This plate is the lowest piece of the pedestal that carries a take-out robot on an injection press. Everything above is measured from it. Datum: its centre, x along, y across, in mm.

- Below lies a steel adapter, 450 × 200, with M16 threads at x ±200, y −60, 0 and 60, and 12 mm pins at (−200, −30) and (200, 30).
- Four M20 bolt heads, 30 across flats, stand up from the adapter at x −120 and 60, y ±45.
- On top stand mild steel plates: two sides, 8 thick, outer faces at y ±100; two ribs, 8 thick, at x −170 and 110; a 5 mm sheet at x 172.5.
- Tipping load, with braking: 5 kN·m along x, 1.9 kN·m across.
- It must sit flat after the pedestal is joined.
- 300 a year.

The plates above are mild steel and have to be joined for good, so the foot is S235 as well and becomes part of the weldment. It is laser-cut from 12 mm plate. Welding pulls it out of flat, so it is ground to 11.5 mm afterwards and the pin holes are reamed then.

It has the adapter's outline, 450 × 200 mm. A window of 240 × 140 mm lets the M20 heads stand through; its edges keep 25 mm or more from the bolt centres. That still leaves 16 mm of plate to the ribs and 22 mm to the sides for the welds.

The six M16 holes are 17.5 mm, because the pins do the locating. The pin holes are 12.02 mm, so the robot slips on and off. Tipping about one end, the far row takes 5000 / 0.425 = 11.8 kN, about 3.9 kN a screw. The load across adds up to 4.1 kN at the outer one, which is still little for M16.

CAD program (build123d, mm):

```python
"""Foot."""

from typing import NamedTuple
from build123d import *

UP = (0, 0, 1)
RISING = (Align.CENTER, Align.CENTER, Align.MIN)
HANGING = (Align.CENTER, Align.CENTER, Align.MAX)
CLEAR = {3: 3.4, 4: 4.5, 5: 5.5, 6: 6.6, 8: 9, 10: 11, 16: 17.5, 20: 22}
SINK = {4: 8.5, 5: 9.5, 6: 11, 8: 14.5, 10: 17.5}
DOWEL_PRESS, DOWEL_PLAY = 0.01, 0.02  # a pin is tight in one piece and slips into the other


class Screws(NamedTuple):
    """One screwed joint: thread, screw length, clamped length, and the seat of each head."""
    size: int
    length: float
    grip: float
    seats: list
    button: bool = False
    locked: bool = False
    hexagon: bool = False

    @property
    def name(self):
        return f"{'Hexagon screw' if self.hexagon else 'Button screw' if self.button else 'Cap screw'} M{self.size}x{self.length}{', thread lock' * self.locked}"

    @property
    def standard(self):
        return f"{'ISO4017' if self.hexagon else 'ISO7380' if self.button else 'ISO4762'} M{self.size}x{self.length}"


class Dowels(NamedTuple):
    """The pins of one joint; each runs from its seat along the seat's axis."""
    d: int
    length: int
    seats: list

    @property
    def name(self):
        return f"Dowel pin {self.d}x{self.length}"

    @property
    def tight(self):
        return round(self.d - DOWEL_PRESS, 2)

    @property
    def slip(self):
        return round(self.d + DOWEL_PLAY, 2)


def facing(point, way, x_dir=None):
    return Plane(point, x_dir=x_dir, z_dir=way).location


def grid(way, xs, ys, zs, frame=Location()):
    """Seats that look along way, at every combination of the given coordinates."""
    many = lambda v: v if isinstance(v, (list, tuple)) else [v]
    return [frame * facing((x, y, z), way) for x in many(xs) for y in many(ys) for z in many(zs)]


def both(middle, offset):
    return (middle - offset, middle + offset)


def row(middle, pitch, count):
    return [middle + pitch * (k - (count - 1) / 2) for k in range(count)]


BEAM_W = 200
BEAM_Y = BEAM_W / 2
FOOT_L, FOOT_T, PLATEN_T, FOOT_BOLT_X = 450, 11.5, 20, 200  # the foot is ground flat from 12 mm plate
FOOT_Z = PLATEN_T + FOOT_T
FOOT_WINDOW = ((-150, 90), (-70, 70))
FOOT_AT = Pos(0, BEAM_Y, PLATEN_T)
FOOT_BOLTS = Screws(16, 30, FOOT_T, grid(UP, both(0, FOOT_BOLT_X), row(BEAM_Y, 60, 3), FOOT_Z))  # a torque wrench with a short bit reaches them from the open ends
FOOT_DOWELS = Dowels(12, 30, [Pos(side * FOOT_BOLT_X, BEAM_Y + side * 30, 0) for side in (-1, 1)])
CUT = Mode.SUBTRACT


def outline(*corners):
    """A polygon; a third number rounds that corner."""
    with BuildSketch() as face:
        Polygon(*[corner[:2] for corner in corners], align=None)
        for u, v, *radius in corners:
            if any(radius):
                fillet(face.vertices().sort_by_distance((u, v))[0], radius[0])
    return face.sketch


def oblong(u, v, radius=0):
    """A rectangle between two pairs of coordinates."""
    return outline((u[0], v[0], radius), (u[1], v[0], radius), (u[1], v[1], radius), (u[0], v[1], radius))


def prism(face, axis, span, mode=Mode.ADD):
    """Extrudes a sketch between two coordinates: drawn in (y, z) for axis X, in (x, z) for Y, in (x, y) for Z."""
    plane = {"X": Plane.YZ.offset(min(span)), "Y": Plane.XZ.offset(-max(span)), "Z": Plane.XY.offset(min(span))}[axis]
    extrude(plane * face, amount=max(span) - min(span), dir=plane.z_dir, mode=mode)


def within(at, joint):
    """The seats of a joint, as the piece that stands at this place sees them."""
    return [at.inverse() * seat for seat in joint.seats]


def bore(seats, d, start, end):
    """Round holes from start to end below each seat."""
    with Locations(*[seat * Pos(0, 0, -start) for seat in seats]):
        Cylinder(d / 2, end - start, align=HANGING, mode=CUT)


def clear(at, *joints, sunk=0):
    """Clearance holes, counterbored so deep if sunk is given."""
    for joint in joints:
        bore(within(at, joint), CLEAR[joint.size], -1, joint.grip + 1)
        if sunk:
            bore(within(at, joint), SINK[joint.size], -sunk, 0)


def ream(at, dowels, d):
    """Holes for dowel pins, right through the wall."""
    bore(within(at, dowels), d, -dowels.length - 20, 20)


with BuildPart() as foot:
    Box(FOOT_L, BEAM_W, FOOT_T, align=RISING)
    prism(oblong(*FOOT_WINDOW, 20), "Z", (0, FOOT_T), CUT)
    clear(FOOT_AT, FOOT_BOLTS)
    ream(FOOT_AT, FOOT_DOWELS, FOOT_DOWELS.slip)

result = foot.part
```
